- Takes current from the pip of an AA cell to a lead outside a plastic holder: up to 1.05 A.
- Datum: inner face of the holder's end wall, at the height of the cell's axis.
- The wall is 2.2 mm thick. Its slot, 2.4 wide and 1 high, runs from 0.9 to 1.9 mm below the axis, and a crush rib on its floor presses the tab against its top.
- From the slot to the wall's top, a groove at least 3 wide and 0.8 deep runs up the inner face, with room for a bend.
- Between two ribs on the wall there is room at least 7.4 wide. They stand 0.7 off the wall, and the pip must still reach the contact between them.
- Outside, the lead's bare end is twisted on by hand, 5 mm from the datum. A rubber sleeve, 2 mm bore and 3 long, is then pushed over the joint.
- The cell presses with about 3 N.
- Dry rooms, many cell changes; 20,000 yearly.

This is one bent strip: a plate for the pip and a tab for the lead. Phosphor bronze conducts well and keeps its shape when the tab is pressed home. At this volume a stamping die cuts and bends it in one run, and nickel plating keeps the contact face clean.

The strip is 0.2 mm thick, so the ribs stand 0.5 proud of it. The plate is 7 wide, which fits between the ribs, and rises to 8 mm above the axis. The wall backs it on both sides of the groove, so it needs no spring of its own. The bend to the tab reaches 0.6 mm behind the wall's face and lies in the groove.

The tab is 2.46 wide, a little more than the slot, and bites when it is pushed through. It reaches 7.8 mm from the datum, far enough for the sleeve. A 1 mm eye at 5 mm takes the wire. Beside the eye the section is (2.46 − 1) × 0.2 = 0.29 mm², which carries 1.05 A at 3.6 A/mm².

The model, in build123d:

```python
"""Plus contact."""

from functools import cache
from math import cos, radians, sin
from build123d import *

def polar(r, angle, centre=(0, 0)):
    return centre[0] + r * cos(radians(angle)), centre[1] + r * sin(radians(angle))


HOLDER_LENGTH = 58
HOLDER_END = 2.2
STRIP = 0.2
STRIP_BEND = 0.6
PLUS_WIDTH = 7
CONTACT_TOP = 8
TERMINAL_Z = -1
TERMINAL_WIDTH = 2.46
TERMINAL_REACH = 7.8
TERMINAL_SLEEVE = (4, 2, 3)  # outside, bore, length
LEAD_D = 1.3
INNER_END = HOLDER_LENGTH / 2 - HOLDER_END
SLEEVE_Y = HOLDER_LENGTH / 2 + LEAD_D
TERMINAL_Y = SLEEVE_Y + TERMINAL_SLEEVE[2] / 2  # the tab's eye lies under the middle of its sleeve
SIDES = (-1, 1)


def level(z):
    return Plane.XY.offset(z)


def outline(points, plane=Plane.XY, radius=0):
    """A closed polygon on a plane, with its corners rounded."""
    turning = sum(a[0] * b[1] - a[1] * b[0] for a, b in zip(points, points[1:] + points[:1]))
    with BuildSketch(plane) as sketch:
        Polygon(*(points if turning > 0 else points[::-1]), align=None)
        if radius:
            fillet(sketch.vertices(), radius)
    return sketch.sketch


def oblong(x0, x1, y0, y1, plane=Plane.XY, radius=0):
    return outline([(x0, y0), (x1, y0), (x1, y1), (x0, y1)], plane, radius)


def strip_side(legs):
    """A bent strip seen from the side: straights and turns to the left, from the tip of its terminal tab."""
    at, heading = Vector(-TERMINAL_REACH, TERMINAL_Z), 0
    r = STRIP_BEND + STRIP / 2
    path = []
    for length, turn in legs:
        way = Vector(polar(1, heading))
        path.append(Edge.make_line(at, at + way * length))
        at += way * length
        if turn:
            hand = 1 if turn > 0 else -1
            centre = at + Vector(polar(r, heading + hand * 90))
            path.append(Edge.make_three_point_arc(at, centre + Vector(polar(r, heading - hand * 90 + turn / 2)), centre + Vector(polar(r, heading - hand * 90 + turn))))
            heading += turn
            at = centre + Vector(polar(r, heading - hand * 90))
    return Wire(path)


BEND_R = STRIP_BEND + STRIP / 2
TAB_LEG = TERMINAL_REACH + STRIP / 2 - BEND_R
PLUS_LEGS = [(TAB_LEG, 90), (CONTACT_TOP - TERMINAL_Z - BEND_R, 0)]
TERMINAL_EYE, TERMINAL_EYE_AT = 1, INNER_END + TERMINAL_REACH - TERMINAL_Y  # across, and from the tab's tip
NECK = 0.6  # of the tab, past its bend


def contact(legs, width):
    """The end wall's inner face lies on x = 0, and the cell on +x; y is up."""
    path = strip_side(legs)
    shoulder = TERMINAL_Z + BEND_R + NECK
    with BuildPart() as strip:
        with BuildSketch(Plane(path @ 0, x_dir=(0, 1, 0), z_dir=(1, 0, 0))):
            Rectangle(STRIP, width)
        sweep(path=path)
        for side in SIDES:
            extrude(oblong(-TERMINAL_REACH - 1, 1, TERMINAL_Z - 1, shoulder, level(side * TERMINAL_WIDTH / 2)), side * width, mode=Mode.SUBTRACT)
        with Locations(Plane.XZ.offset(-TERMINAL_Z)):
            with Locations((TERMINAL_EYE_AT - TERMINAL_REACH, 0)):
                Cylinder(TERMINAL_EYE / 2, 2, mode=Mode.SUBTRACT)
    return strip.part


@cache
def make_plus_contact():
    return contact(PLUS_LEGS, PLUS_WIDTH)


result = make_plus_contact()
```
